A 0.72 kg indoor robot pulls itself along on two of these, on vinyl, wood and table tops. Each is fitted to a moulded rim by hand. Sizes in mm.

- Rim: bed 49 across and 22.4 wide, between two lips 53 across and 1.3 thick. The rim is 25 wide overall.
- The axle must stand 33 above the floor.
- A deck edge comes within 35.8 of the axle's centre, and another deck lies 39.2 above it. On the inboard side there is 3 free beside the tyre, but only 1.2 beside the rim, where screw heads reach out to 25.2 from the axle's centre.
- Load: about 1.5 N on the level, 1.1 N when starting up a ramp, 7 N if one wheel takes everything.
- Must pull at least 0.7 N on a ramp without slipping on the floor, and pass 0.05 N m to the rim without turning on it.
- It must come off again for replacement.
- 10,000 a year.

Grip is the main demand: 0.7 N of pull from 1.1 N of load needs a friction of 0.64. Natural rubber gives that on smooth floors, and it stretches enough to pass over the lips and come off again.

The tyre is 66 mm across, which sets the axle height, and 25 mm wide, flush with the rim. It is hollow: a 2.6 mm tread on two side walls 3 mm thick. That saves rubber and lets the tread flatten a little on the floor.

The beads are 48 mm across on a 49 mm bed. This 2 % stretch carries the drive by friction, so no glue is needed. Each bead is stepped to lie behind a lip, which stops the tyre walking off sideways.

Five ring grooves and 30 zigzag cross grooves divide the tread into blocks. They are at most 0.8 mm deep and leave 1.8 mm of rubber beneath. The mould's tread ring is split into segments to release them, and the tyre is stripped off its core.

The model, in FreeCAD:

```python
"""Tyre."""

import math

import FreeCAD as App
import Part
from FreeCAD import Vector

WHEEL_D = 66
WHEEL_W = 25
LIP_R = 26.5
LIP_T = 1.3
BARREL_R = 24.5
TYRE_T, SHOULDER_R, TYRE_STRETCH = 2.6, 2.5, 0.5
TREAD_BLOCKS, TREAD_ROWS, TREAD_ROW_PITCH, TREAD_DEPTH, RING_GROOVE_W, CROSS_GROOVE_W, ZIGZAG = 30, 6, 4, 0.8, 1, 1.5, 1.2


def half_section(bottom, side, top, radius):
    """Face in the XZ plane from three runs of (x, z) points, with round corners between them."""
    bottom, side, top = [[Vector(x, 0, z) for x, z in run] for run in (bottom, side, top)]
    bend = radius * math.sqrt(0.5)
    low_mid = Vector(bottom[-1].x + bend, 0, side[0].z - bend)
    high_mid = Vector(top[0].x + bend, 0, side[-1].z + bend)
    edges = Part.makePolygon(bottom).Edges
    edges.append(Part.Arc(bottom[-1], low_mid, side[0]).toShape())
    edges += Part.makePolygon(side).Edges
    edges.append(Part.Arc(side[-1], high_mid, top[0]).toShape())
    edges += Part.makePolygon(top + [bottom[0]]).Edges
    return Part.Face(Part.Wire(edges))


def tyre_room():
    """Half section of the room inside the tyre."""
    crown_r, bead_r, bead_z = WHEEL_D / 2 - TYRE_T, BARREL_R - TYRE_STRETCH, WHEEL_W / 2 - TYRE_T - 0.4
    low, high = WHEEL_W / 2 - bead_z, WHEEL_W / 2 + bead_z
    return half_section(
        [(0, 0), (bead_r, 0), (bead_r, low), (crown_r - 1.5, low)],
        [(crown_r, low + 1.5), (crown_r, high - 1.5)],
        [(crown_r - 1.5, high), (bead_r, high), (bead_r, WHEEL_W), (0, WHEEL_W)],
        1.5,
    )


r = WHEEL_D / 2
bead_lip = LIP_R + 0.2

tread = [(r, SHOULDER_R)]
for i in range(TREAD_ROWS - 1):
    z = WHEEL_W / 2 + (i - (TREAD_ROWS - 2) / 2) * TREAD_ROW_PITCH
    low, high = z - RING_GROOVE_W / 2, z + RING_GROOVE_W / 2
    tread += [(r, low), (r - TREAD_DEPTH, low), (r - TREAD_DEPTH, high), (r, high)]
tread.append((r, WHEEL_W - SHOULDER_R))

# the beads lie behind the rim's lips
section = half_section(
    [(0, LIP_T), (bead_lip, LIP_T), (bead_lip, 0), (r - SHOULDER_R, 0)],
    tread,
    [(r - SHOULDER_R, WHEEL_W), (bead_lip, WHEEL_W), (bead_lip, WHEEL_W - LIP_T), (0, WHEEL_W - LIP_T)],
    SHOULDER_R,
)
section = section.cut(tyre_room()).Faces[0]
tyre = section.revolve(Vector(0, 0, 0), Vector(0, 0, 1), 360)

# a cross groove zigzags over the tread, and turns at every second ring groove
way = [((-1) ** k * ZIGZAG, WHEEL_W / 2 + (2 * k - 3) * TREAD_ROW_PITCH) for k in range(4)]
groove_depth = TREAD_DEPTH - 0.05
points = [Vector(r - groove_depth, y + CROSS_GROOVE_W / 2, z) for y, z in way]
points += [Vector(r - groove_depth, y - CROSS_GROOVE_W / 2, z) for y, z in reversed(way)]
groove = Part.Face(Part.makePolygon(points + [points[0]])).extrude(Vector(2 * groove_depth, 0, 0))
grooves = [groove.rotated(Vector(0, 0, 0), Vector(0, 0, 1), i * 360 / TREAD_BLOCKS) for i in range(TREAD_BLOCKS)]

result = tyre.cut(grooves).removeSplitter()
Part.show(result)
```
